A kiosk's sloped front needs a recessed panel that carries its main screen. Datum is the middle of the knee line, with y up the slope, which leans back 19°. The opening in the 1.5 mm steel skin is 470 wide, from y = 10 to 590; the panel's face lies 10 behind the skin's. A level sleeve, 303 wide with its top 62.5 above the knee, passes through the lower edge. Behind the panel sit a 450 x 266 screen guard centred at (0, 283), a screen clamp with M4 points at (±50, 130) and (±50, 436), and speakers at (±208, 128) with M4 points at (±208±11, 82). Panes 0.5 proud of its face measure 91.2 x 29.2 at (-178, 556) and (176, 510), and 91.2 x 37.2 at (176, 552); their M4 points are (-178±30, 527) and (176±30, 481). The screen weighs 2.4 kg. Indoor use; 200 a year.

The recess is 10 mm deep, and pressing it into the skin would need a tool that 200 a year can't pay for. A separate panel of 1.5 mm DC01 is laser cut and folded, then welded in and powder coated with the skin.

Its rims fold forward and end against the back of the skin, with their inner faces in line with the opening's edge. The lower edge has a notch 304 wide. The sleeve is level and the panel leans, so the sleeve's top meets the panel's back at (62.5 + 3.7) / cos 19° = 70 up the slope; the notch runs to 71.

The screen window is 440 x 254, which leaves 5 to 6 mm behind which the guard is held. The pane windows give 0.4 mm of gap all round. Twelve 4 mm holes take pressed-in M4 studs, so that no screw shows on the face. Each speaker sounds through an 18 x 6 slot.

CAD program (CadQuery, mm):

```python
"""Fascia. The recessed panel of the slope; its face is z = 0, and y runs up from the knee."""

import math
import cadquery as cq


def sin(degrees):
    return math.sin(math.radians(degrees))


def cos(degrees):
    return math.cos(math.radians(degrees))


SKIN, SKIN_R = 1.5, 2  # sheet thickness and inside bend radius
CORNER_GAP = 0.2  # between the walls of a folded box
STUD_D = 4
LEAN = 19
FASCIA_W, FASCIA_LOW, FASCIA_HIGH, FASCIA_DEEP = 470, 10, 590, 10  # low and high: up the slope from the knee
WINDOW_W, WINDOW_H = 440, 254
SCREEN_S = 283
BRIDGE_STUDS = [(x, y) for y in (-153, 153) for x in (-50, 50)]
SPEAKER_XS, SPEAKER_S, SPEAKER_SLOT = (-208, 208), 128, (18, 6)
SPEAKER_STUDS = [(-11, -46), (11, -46)]
THERMOMETER_AT, THERMOMETER_PANES = (-178, 556), [(0, 92, 30)]  # each pane: place up the slope, width, height
READER_AT, READER_PANES = (176, 552), [(0, 92, 38), (-42, 92, 30)]
POD_STUD_X = 30
POD_STUD_DROP = 14
SLEEVE_T = 2.5
SLEEVE_PLAY = 0.5
HAND_W = 298
HAND_HIGH = 60


def shifted(points, by):
    return [(x + by[0], y + by[1]) for x, y in points]


def flange(start, end, flat, thickness, radius, wider=0):
    """A bend and a square flange with this much flat; wider closes the corners of a box."""
    (x0, y0), (x1, y1) = start, end
    section = cq.Workplane(
        cq.Plane(
            origin=((x0 + x1) / 2, (y0 + y1) / 2, -thickness),
            xDir=(y1 - y0, x0 - x1, 0),
            normal=(x0 - x1, y0 - y1, 0),
        )
    )
    half = math.dist(start, end) / 2
    outer = radius + thickness
    bend = (
        section.threePointArc((outer * sin(45), outer - outer * cos(45)), (outer, outer))
        .lineTo(radius, outer)
        .threePointArc((radius * sin(45), outer - radius * cos(45)), (0, thickness))
        .close()
        .extrude(half, both=True)
    )
    leg = (
        section.center(radius + thickness / 2, outer + flat / 2)
        .rect(thickness, flat)
        .extrude(half + wider, both=True)
    )
    return bend.union(leg)


def window(width, height, radius, at):
    """A cutter for a window with round corners."""
    return cq.Workplane("XY").box(width, height, 4 * SKIN).edges("|Z").fillet(radius).translate((*at, 0))


def pod_studs(panes):
    up, _, height = panes[-1]
    return [(x, up - height / 2 - POD_STUD_DROP) for x in (-POD_STUD_X, POD_STUD_X)]


half, low, high = FASCIA_W / 2 - SKIN_R, FASCIA_LOW + SKIN_R, FASCIA_HIGH - SKIN_R
notch_x = HAND_W / 2 + SLEEVE_T + SLEEVE_PLAY
notch_s = math.ceil((HAND_HIGH + SLEEVE_T + SLEEVE_PLAY + (FASCIA_DEEP + SKIN) * sin(LEAN)) / cos(LEAN))
rim = FASCIA_DEEP - SKIN - SKIN_R
outline = [(-half, low), (-notch_x, low), (-notch_x, notch_s), (notch_x, notch_s), (notch_x, low), (half, low), (half, high), (-half, high)]

fascia = cq.Workplane("XY", origin=(0, 0, -SKIN)).polyline(outline).close().extrude(SKIN)
for k in (0, 4):
    fascia = fascia.union(flange(outline[k], outline[k + 1], rim, SKIN, SKIN_R))
for k in (-3, -2, -1):
    fascia = fascia.union(flange(outline[k], outline[k + 1], rim, SKIN, SKIN_R, SKIN_R - CORNER_GAP))

fascia = fascia.cut(window(WINDOW_W, WINDOW_H, 1, (0, SCREEN_S)))
fascia = fascia.pushPoints([(x, SPEAKER_S) for x in SPEAKER_XS]).slot2D(*SPEAKER_SLOT).cutBlind(SKIN)

studs = shifted(BRIDGE_STUDS, (0, SCREEN_S)) + [point for x in SPEAKER_XS for point in shifted(SPEAKER_STUDS, (x, SPEAKER_S))]
for (x, s), panes in ((THERMOMETER_AT, THERMOMETER_PANES), (READER_AT, READER_PANES)):
    for up, width, height in panes:
        fascia = fascia.cut(window(width, height, 5, (x, s + up)))
    studs += shifted(pod_studs(panes), (x, s))
fascia = fascia.pushPoints(studs).circle(STUD_D / 2).cutBlind(SKIN)

result = fascia
```
